Background: a small motor drives a toy's rotor at 5 to 1. You design the large gear. Depths run down from the lower face of a bronze bush on the rotor axis.
- Pinion: PA6, 8 teeth, module 0.4, 20 degrees, profile shift +0.5, tip diameter 4.24 mm, on centres 9.6 mm away, depths 0.3 to 3.5. The centres may be 0.1 mm off.
- Shaft: 1.7 mm knurled seat, with a 45 degree shoulder up to 2.0 mm between depths 0.69 and 0.54.
- The gear is pressed up from below and must stop 0.4 mm short of the bush, whose flange is 4.5 mm across. In flight it rises and bears on it with 0.38 N.
- Cover around it: inside radius at least 8.7 mm, floor at depth 5.
- 6,000 rpm, 6 mN m, no oiling in service.
- 300,000 a year.

It runs dry against bronze and against the pinion, so I choose acetal, injection moulded.

The ratio gives 40 teeth. A profile shift of -0.5 answers the pinion's +0.5 and keeps the centres at 9.6 mm. The tip diameter is 16.4 mm. Backlash and 0.14 mm of room at the tips let the pair run with the centres 0.1 mm off. The tooth force is only 6 / 8 = 0.75 N, so a 2.2 mm face is ample, and it stays within the pinion's width when the gear rises.

A 1 mm web joins rim and hub, which saves mass and avoids thick spots that would shrink unevenly. The hub is 4 mm across and 4 mm long, for grip on the knurl. Its bore is 1.67 mm, 0.03 mm tight. The 0.3 mm lead-in at its top seats on the shaft's shoulder and so sets the gap to the bush. The hub's top face carries the lift at about 0.05 MPa.

The part in CadQuery (millimetres):

```python
"""Main gear. Pressed up the shaft until the lead-in of its bore seats on the journal's shoulder.

z runs up from the hub's lower face, which then lies at depth 4.4.
"""

import math
import cadquery as cq

GEAR_PRESS = 0.03
LEAD_IN = 0.3
MODULE, PINION_TEETH, GEAR_TEETH, SHIFT, BACKLASH, TIP_ROOM = 0.4, 8, 40, 0.5, 0.1, 0.14
MOTOR_Y = -MODULE * (PINION_TEETH + GEAR_TEETH) / 2
PINION_TIP_R = 2.12
GEAR_TIP_R = MODULE * (GEAR_TEETH / 2 + 1 - SHIFT)
GEAR_ROOT_R = -MOTOR_Y - PINION_TIP_R - TIP_ROOM
GEAR_HUB_D, GEAR_HUB_L, GEAR_RIM_Z, GEAR_W, GEAR_WEB = 4, 4, 1.2, 2.2, 1
GEAR_SEAT_D = 1.7


def polar(r, azimuth):
    return r * math.cos(math.radians(azimuth)), r * math.sin(math.radians(azimuth))


def gear_outline(workplane, teeth, shift, root_r, tip_r):
    """Involute teeth of 20 degrees, one of them on +x."""
    pitch_r, pressure = MODULE * teeth / 2, math.radians(20)
    base_r = pitch_r * math.cos(pressure)
    thickness = MODULE * (math.pi / 2 + 2 * shift * math.tan(pressure)) - BACKLASH / 2

    def half_angle(r):
        angle = math.acos(min(base_r / r, 1))
        return math.degrees(thickness / (2 * pitch_r) + math.tan(pressure) - pressure - math.tan(angle) + angle)

    radii = [root_r + (tip_r - root_r) * k / 6 for k in range(7)]
    outline = workplane.moveTo(*polar(root_r, -half_angle(root_r)))
    for k in range(teeth):
        middle, step = 360 * k / teeth, 360 / teeth
        rising, falling = ([polar(r, middle + side * half_angle(r)) for r in radii] for side in (-1, 1))
        outline = (
            outline.spline(rising[1:], includeCurrent=True)
            .threePointArc(polar(tip_r, middle), falling[-1])
            .spline(falling[-2::-1], includeCurrent=True)
            .threePointArc(polar(root_r, middle + step / 2), polar(root_r, middle + step - half_angle(root_r)))
        )
    return outline.close()


recess, bore = (GEAR_W - GEAR_WEB) / 2, (GEAR_SEAT_D - GEAR_PRESS) / 2
rim_plane = cq.Workplane("XY", origin=(0, 0, GEAR_RIM_Z))
gear = gear_outline(rim_plane, GEAR_TEETH, -SHIFT, GEAR_ROOT_R, GEAR_TIP_R).extrude(GEAR_W)
for z in (GEAR_RIM_Z, GEAR_RIM_Z + GEAR_W - recess):
    gear = gear.cut(cq.Workplane("XY", origin=(0, 0, z)).circle(GEAR_ROOT_R - 1.2).extrude(recess))
gear = gear.union(cq.Workplane("XY").circle(GEAR_HUB_D / 2).extrude(GEAR_HUB_L))
gear = (
    gear.edges("%CIRCLE")
    .filter(lambda e: abs(e.Center().z - GEAR_RIM_Z - GEAR_W / 2) < GEAR_W / 2 - 0.1)
    .fillet(0.3)
)
gear = gear.faces(">Z").workplane(origin=(0, 0, GEAR_HUB_L)).cskHole(2 * bore, 2 * (bore + LEAD_IN), 90)

result = gear
```
